In the counterbalance of a mill-drill, a sprung arm on the column pushes the head upward through this link, which swings on a pin at each end while the head travels 180 mm. With the head at the top, and measured from the arm's pivot, the lower pin is 81.3 mm forward and 81.3 mm up, and the upper pin 108 mm forward and 169 mm up. Both pins have 7.9 mm shoulders, 4.4 mm long, under 13 mm heads, and hold the link in one upright plane; the push reaches 240 N, movement is slow and by hand among swarf and oil, and the yearly need is 3,000.

The pin positions set the length: √(26.7² + 87.7²) = 91.7 mm between centres. Both pins lie in the same plane, so a straight flat bar will do, with no bend to add stress.

I cut it from 4 mm mild steel plate by laser. On the 4.4 mm shoulders that leaves 0.4 mm of side play, so the pins can be tightened fully without gripping the link. The eyes are finished to 8 mm in a jig, giving 0.1 mm on the pins and a true distance between them.

The bar is 16 mm wide with round ends, which leaves 4 mm of metal round each eye and covers the pins' 13 mm heads. Stress beside an eye is 240/(8 × 4) = 7.5 MPa. The link is pushed, so buckling counts too: π² × 210,000 × 85/91.7² = 21 kN, far above the load. It is tumbled and blackened.

CAD program (CadQuery, mm):

```python
"""Balance link, lying flat: the lower eye's centre is the origin, and the upper eye lies along +X.

The pin places are the machine's: Y runs back from the spindle's axis and Z up from the bench, but STUD_Z
counts from HEAD_Z. The arm's pivot is at DRUM_Y, DRUM_Z.
"""

from math import cos, hypot, radians, sin
import cadquery as cq

HEAD_Z = 452
DRUM_Y = 213
DRUM_Z = 310
ARM_L = 115
ARM_ANGLE = 45
LINK_T = 4
STUD_Y = 105
STUD_Z = 27
EYE_R = 8
ELBOW_Y, ELBOW_Z = DRUM_Y - ARM_L * cos(radians(ARM_ANGLE)), DRUM_Z + ARM_L * sin(radians(ARM_ANGLE))
LINK_L = hypot(ELBOW_Y - STUD_Y, HEAD_Z + STUD_Z - ELBOW_Z)
LINK_PIN_D = 8


link = (
    cq.Workplane("XY")
    .center(LINK_L / 2, 0)
    .slot2D(LINK_L + 2 * EYE_R, 2 * EYE_R)
    .extrude(LINK_T)
    .faces(">Z")
    .workplane(origin=(0, 0, 0))
    .pushPoints([(0, 0), (LINK_L, 0)])
    .hole(LINK_PIN_D)
)

result = link
```
